The upper edge of a robot's plastic front shell has to be held to the frame at two places, with nothing visible outside. The shell is pushed on from the front and screwed from above, before the top cover closes.
- Shell: ASA, 3 mm thick, inside radius 222 mm about the column's axis.
- Frame: a horizontal aluminium plate, whose top passes just under the fixing, with an M4 thread at radius 207.
- A sensor with a 13 mm nut stands 34 mm to one side of that thread.
- Load: a hand's push or pull of 50 N on the shell, shared by both places.
- The shell comes off for service, so the joint to the frame must be a screw.
- 800 a year.

A screw through the shell would show, so I bond a block behind it and screw the block down. ABS cements well to ASA. The shape is flat, so it is milled from 8 mm sheet and drilled. A laser won't do: it would melt and char the edge that is to be cemented, and burning ABS gives off hydrogen cyanide.

The front edge follows the shell's inside radius of 222 over a width of 24 mm. That gives 24 x 8 = 192 mm² of bond, and 25 N makes 0.13 MPa there. The width also leaves some 15 mm to the sensor's nut, enough for a spanner.

The hole is 4.5 mm for an M4 screw, at radius 207. Its centre is 15 mm from the shell, so a screw head and key pass clear of the wall. Behind the hole 4.7 mm of material remains, with the two rear corners rounded by 3 mm.

CAD program (OpenSCAD, mm):

```openscad
// Shell lug.

$fn = 96;

WALL = 3;  // all formed and rolled covers
COLUMN_R = 225;
LUG_W = 24;  // bonded inside the shells
LUG_T = 8;
SHELL_LUG_R = 207;
INNER_R = COLUMN_R - WALL;
CLEAR_4 = 4.5;  // ISO 273, medium

eps = 0.01;

// A block that lies against the inside of a round cover.
module backing(width, back, cover_r, thickness, corner_r = 3) {
    linear_extrude(thickness)
        intersection() {
            hull() {
                for (side = [-1, 1])
                    translate([side * (width / 2 - corner_r), back + corner_r])
                        circle(corner_r);
                translate([-width / 2, cover_r])
                    square([width, 1]);
            }
            circle(cover_r, $fn = 720);
        }
}

difference() {
    backing(LUG_W, SHELL_LUG_R - 7, INNER_R, LUG_T);
    translate([0, SHELL_LUG_R, -eps])
        cylinder(d = CLEAR_4, h = LUG_T + 2 * eps);
}
```
